This is the long bone of a prosthetic thumb, between its root and end hinges. All sizes are from the root hinge axis (y), with x to the tip and z to the palm side.
- Root: turns 60° to +z on a Ø2 × 16 pin. A tongue, a Ø14 pulley and a spring fill y −5 to 6. When straight it stops on a face at x −9. Spring leg Ø0.9 at y 4.94, z −6.5, to x 10.6.
- End hinge: parallel, at x 53. The last bone must open 8° past straight, stopping 7.6 mm behind that axis. Bush Ø4.5, y −1.6 to 4.8; fork y −5 to 6; spring bore 9.6, fixed leg Ø0.8 at y 2.1, 5.2 mm to the back, 9.5 mm long.
- A moving Ø0.5 tendon passes from y −3.45, z 6 at the root to y −4.1, z 4.5 at x 53, pulling 107 N.
- 10 N sideways at the tip, 31 mm past the end hinge.
- 50 a year, dry use.

Fifty a year, hollow, with a fork at one end and a tilted tongue at the other: I print it in PA12 powder and ream the hinge seats.

The root fork has to span 11 mm of pulley, tongue and spring, so the body is nearly 20 mm wide there and tapers to 15.6 mm. Walls are 2.3 mm thick, but only 1.3 mm over the tendon's way, 1.5 mm between that way and the longer scoop at the root, and 1.4 mm under the shorter scoop, and a 4.2 mm hole in the fork's floor empties the hollow.

The end tongue and its shoulder are turned back by 8° as one, which gives the last bone its overtravel with an ordinary square stop. The tongue continues as a Ø8.6 mandrel inside the spring, so the bush sits 6.4 mm deep. The sideways load gives 6 × 310/(4.5 × 6.4²) = 10 MPa in the bush's seat, but 6 × 386/(10 × 3.2²) = 23 MPa where the 3.2 mm tongue meets its shoulder, about half the 48 MPa that printed PA12 bears. The tendon runs 4.1 mm beside the tongue's middle and at full pull would add 29 MPa, which is too much. But at 25 MPa the tongue's 3.3 mm neck has leaned 2 × 25 × 3.3/(1700 × 3.2) = 0.03 rad, or 0.2 mm at 6.5 mm to the side; there the last bone's cheek meets the shoulder and takes the rest.

A straight 1.6 mm way takes the tendon from pulley to pulley without rubbing. The root also has two scoops on the palm side and a 1.2 mm hole in one cheek. Under the longer scoop, a plain hollow would leave only 0.4 mm of wall near x 10, too thin to print soundly. So the hollow stays clear of a round-ended Ø10.6 rod on that scoop's axis, as far as x 18.3, which keeps 2.3 mm.

CAD program (build123d, mm):

```python
"""Thumb proximal phalanx."""

import math
from bisect import bisect
from collections import namedtuple
from itertools import accumulate
from build123d import *

THUMB_L = 53
THUMB_FLEX = 60
THUMB_TIP_FLEX = 80
POSE = 1 / 6
THUMB_TIP_BACK = 8  # the thumb's end joint opens this far past straight
TIP_FULLNESS = 2.6
THUMB = [(-10, 10, -9.4, 12, 4, 4), (2, 9.8, -9.3, 11.5, 4, 4), (14, 8.8, -8.6, 9.2, 4, 4), (28, 8, -8, 7.4, 4, 4), (48, 7.8, -7.7, 7.2, 4, 4)]
THUMB_SHELL = 2.3
BULKHEAD = 2.2
SCOOPS = [((-9, -7.9, 11.6), (13, -7.6, 9.2), 6), ((5, 1.5, 12.6), (14, 1.5, 10.6), 4.4)]  # at the thumb's root: from, to, diameter
CHEEK_HOLE = (1.5, -6, 1.2)  # beside the thumb's root pin: x, z, diameter
FORK_Y = -5
PULLEY_Y = -3.45
LUG_Y = -1.6
PIN_D = 2
REAMING = 0.02  # fitting holes in nylon are drawn as sintered, and reamed so much wider
MANDREL_END = 4.8  # the lug goes on through the spring as its mandrel, and holds the bush all this way
TENDON_HOLE = 1.6
POWDER_HOLE = (2.3, 1, 4.2)
LANE = 0.65  # strands side by side in a pulley's groove
Joint = namedtuple("Joint", "arm pulley shoulder flex lug cheek tongue mandrel seat spring")
Spring = namedtuple("Spring", "wire radius coils leg preload")
THUMB_JOINT = Joint(6, 7, 9, THUMB_FLEX, 1.6, 6, 5.7, 11, 4.5, Spring(0.9, 6.5, 3, 10.6, 34))
THUMB_TIP_JOINT = Joint(4.5, 5.5, 7.6, THUMB_TIP_FLEX, 1.6, 6, 5, 8.6, 4.5, Spring(0.8, 5.2, 4, 9.5, 30))
COIL_GAP, LEG_PLAY, FORK_PLAY = 0.02, 0.5, 0.5
HEEL_X = 3


def outline(points):
    """A face through corners (x, y) or (x, y, radius)."""
    with BuildSketch() as sketch:
        with BuildLine():
            Polyline(*[p[:2] for p in points], close=True)
        make_face()
        for x, y, *radius in points:
            if radius and radius[0]:
                fillet(sketch.vertices().sort_by_distance((x, y, 0))[0], radius[0])
    face = sketch.sketch.face()
    return face if face.normal_at().Z > 0 else -face


def turned(profile):
    """A solid of revolution about Z through (radius, z) or (radius, z, corner radius)."""
    face = outline(profile)
    with BuildPart() as part:
        with BuildSketch(Plane.XZ):
            add(face)
        revolve(axis=Axis.Z)
    return part.part


def rod(a, b, d):
    way = Vector(b) - Vector(a)
    return Solid.make_cylinder(d / 2, way.length, Plane(a, z_dir=way))


def polar(r, degrees):
    return r * math.cos(math.radians(degrees)), r * math.sin(math.radians(degrees))


def section(x, half, z0, z1, n_up, n_down):
    """The outline across X at x. n: 2 an ellipse, 3 full, 6 nearly square."""
    mid, edges = (z0 + z1) / 2, []
    for high, power in ((z1 - mid, n_up), (z0 - mid, n_down)):
        turns = [k * math.pi / 400 for k in range(401)]
        rise = [abs(math.sin(t)) ** (2 / power) if 0 < k < 400 else 0 for k, t in enumerate(turns)]
        fine = [Vector(x, half * math.copysign(abs(math.cos(t)) ** (2 / power), math.cos(t)), mid + high * r) for t, r in zip(turns, rise)]
        run = [0, *accumulate((b - a).length for a, b in zip(fine, fine[1:]))]
        spots = [(bisect(run, s := run[-1] * k / 12) - 1, s) for k in range(1, 12)]
        points = [fine[0], *(fine[i] + (fine[i + 1] - fine[i]) * ((s - run[i]) / (run[i + 1] - run[i])) for i, s in spots), fine[-1]]
        ways = [Vector(0, 0, way * high).normalized() * (run[-1] / 12) for way in (1, -1)]
        edges.append(Edge.make_spline(points, ways, parameters=list(range(13)), scale=False))
    return Wire(edges)


def even(rows, count):
    """Rows at even steps, on curves that pass through the given ones and never overshoot them."""
    steps = [math.hypot(b[0] - a[0], max(abs(v - u) for u, v in zip(a[1:4], b[1:4]))) for a, b in zip(rows, rows[1:])]
    rates = [[(v - u) / h for u, v in zip(a, b)] for a, b, h in zip(rows, rows[1:], steps)]
    slopes = [rates[0], *([2 * p * q / (p + q) if p * q > 0 else 0 for p, q in zip(a, b)] for a, b in zip(rates, rates[1:])), rates[-1]]
    for i in range(count):
        s, k = i * sum(steps) / (count - 1), 0
        while k < len(steps) - 1 and s > steps[k]:
            s, k = s - steps[k], k + 1
        t, h = s / steps[k], steps[k]
        yield [(1 + 2 * t) * (1 - t) ** 2 * a + t * (1 - t) ** 2 * h * p + t * t * (3 - 2 * t) * b + t * t * (t - 1) * h * q
               for a, b, p, q in zip(rows[k], rows[k + 1], slopes[k], slopes[k + 1])]


def skin(rows, tip=0):
    """A smooth solid along X through rows (x, half width, z0, z1, n above, n below); tip rounds the last row off over that depth."""
    if tip:
        x, half, z0, z1, *fullness = rows[-1]
        mid = (2 * z0 + z1) / 3 + 1
        rows = rows[:-1] + [(x - tip + tip * (1 - f ** TIP_FULLNESS) ** (1 / TIP_FULLNESS), half * f, mid + (z0 - mid) * f, mid + (z1 - mid) * f, *fullness)
                            for f in (1, 0.98, 0.93, 0.85, 0.72, 0.55, 0.35, 0.15)]
    return Solid.make_loft([section(*row) for row in even(rows, 22 if tip else 9)])


def room(rows, wall, start, end, tip=0):
    """The hollow inside a skin, from start to end."""
    inner = [(x, half - wall, z0 + wall, z1 - wall, *fullness) for x, half, z0, z1, *fullness in rows]
    if tip:
        inner[-1] = (inner[-1][0] - wall, *inner[-1][1:])
    return skin(inner, tip) & Solid.make_box(end - start, 40, 40, Plane((start, -20, -20)))


def flexed(degrees):
    return Rot(0, -degrees, 0)


def spring_turns(joint):
    return joint.spring.coils + joint.flex * POSE / 360


def leg_y(joint, turns=0):
    """Where the spring's wire lies along the axis, so many turns from its fixed leg."""
    return joint.lug + 0.1 + joint.spring.wire / 2 + turns * (joint.spring.wire + COIL_GAP)


def scoop(start, end, d):
    way = Vector(end) - Vector(start)
    return Plane(start, z_dir=way) * turned([(0, 0), (d / 2, 0), (d / 2, way.length + d / 2, d / 2 - 0.1), (0, way.length + d / 2)])


def fork(joint, skirt=True):
    """What is cut from the root of a phalanx: its round cheeks, the slot, and the holes for pin, spring leg and powder."""
    shoulder, flex, spring = joint.shoulder, joint.flex, joint.spring
    clear, cheek = joint.pulley + FORK_PLAY, shoulder - 0.2
    with BuildPart() as cut:
        with BuildSketch(Plane.XZ):
            with BuildLine():
                if skirt:  # the square back meets the shoulder when the joint is straight
                    top = Vector(polar(cheek, 180 - flex))
                    far = top + Vector(polar(14, 90 - flex))
                    Polyline(far, (far.X, 25), (-25, 25), (-25, -25), (-shoulder, -25), (-shoulder, -2.5), (-cheek, 0))
                    RadiusArc((-cheek, 0), top, cheek)
                    Line(top, far)
                else:
                    Polyline((0, cheek), (0, 25), (-25, 25), (-25, -25), (0, -25), (0, -cheek))
                    ThreePointArc((0, -cheek), (-cheek, 0), (0, cheek))
            make_face()
        extrude(amount=15, both=True)
        with BuildSketch(Plane.XZ.offset(-joint.cheek)):
            add(outline([(-20, 20), (-20, -clear), (clear, -clear, clear), (clear, 20)]))
            if not skirt:
                add(outline([(-20, 0), (-20, -20), (HEEL_X, -20), (HEEL_X, 0)]))
        extrude(amount=joint.cheek - FORK_Y)
        add(rod((0, -15, 0), (0, 15, 0), PIN_D - REAMING))
        y = leg_y(joint, spring_turns(joint))
        add(rod((0, y, -spring.radius), (spring.leg + 0.6, y, -spring.radius), spring.wire + LEG_PLAY))
        y, z, d = POWDER_HOLE
        add(rod((0, y, z), (clear + BULKHEAD + 1, y, z), d))
    return cut.part


def lug(joint):
    """The tongue that a joint turns on, from the shoulder to the axis, and the spring's mandrel beside it."""
    with BuildPart() as part:
        with BuildSketch(Plane.XZ.offset(-joint.lug)):
            Circle(joint.tongue)
            Rectangle(joint.shoulder + 1, 2 * joint.tongue, align=(Align.MAX, Align.CENTER))
        extrude(amount=joint.lug - LUG_Y)
        add(rod((0, 0, 0), (0, MANDREL_END, 0), joint.mandrel))
    return part.part


def lug_holes(joint):
    """The bush's seat, and the slot in which the spring's fixed leg slides as the coil goes over its mandrel."""
    spring, lift = joint.spring, MANDREL_END - joint.lug
    with BuildPart() as slot:
        with BuildSketch(Plane.YZ.offset(-joint.shoulder)):
            with Locations((leg_y(joint) + lift / 2, -spring.radius)):
                SlotCenterToCenter(lift, spring.wire + LEG_PLAY)
        extrude(amount=joint.shoulder - spring.leg - 0.8)
    return [rod((0, LUG_Y - 1, 0), (0, MANDREL_END + 1, 0), joint.seat - REAMING), slot.part]


def past_shoulder(joint):
    return Solid.make_box(40, 60, 60, Plane((-joint.shoulder, -30, -30)))


def root_wall(joint):
    """Where the hollow begins, in front of a fork."""
    return joint.pulley + FORK_PLAY + BULKHEAD


THUMB_TIP_FRAME = Pos(THUMB_L, 0, 0) * flexed(-THUMB_TIP_BACK)

shoulder, (x, z, d) = THUMB_TIP_JOINT.shoulder, CHEEK_HOLE
*ends, across = SCOOPS[0]
hollow = room(THUMB, THUMB_SHELL, root_wall(THUMB_JOINT), THUMB_L - shoulder - BULKHEAD - 0.5) - scoop(*ends, across + 2 * THUMB_SHELL)  # keeps the wall under the longer scoop
with BuildPart() as part:
    add(skin(THUMB))
    add(THUMB_TIP_FRAME * past_shoulder(THUMB_TIP_JOINT), mode=Mode.SUBTRACT)
    add(THUMB_TIP_FRAME * lug(THUMB_TIP_JOINT))
    add(fork(THUMB_JOINT), mode=Mode.SUBTRACT)
    add([scoop(*row) for row in SCOOPS], mode=Mode.SUBTRACT)
    add(rod((x, 0, z), (x, -15, z), d), mode=Mode.SUBTRACT)
    add(hollow, mode=Mode.SUBTRACT)
    add([THUMB_TIP_FRAME * hole for hole in lug_holes(THUMB_TIP_JOINT)], mode=Mode.SUBTRACT)
    add(rod((0, PULLEY_Y, THUMB_JOINT.arm), (THUMB_L, PULLEY_Y - LANE, THUMB_TIP_JOINT.arm), TENDON_HOLE), mode=Mode.SUBTRACT)

result = part.part
```
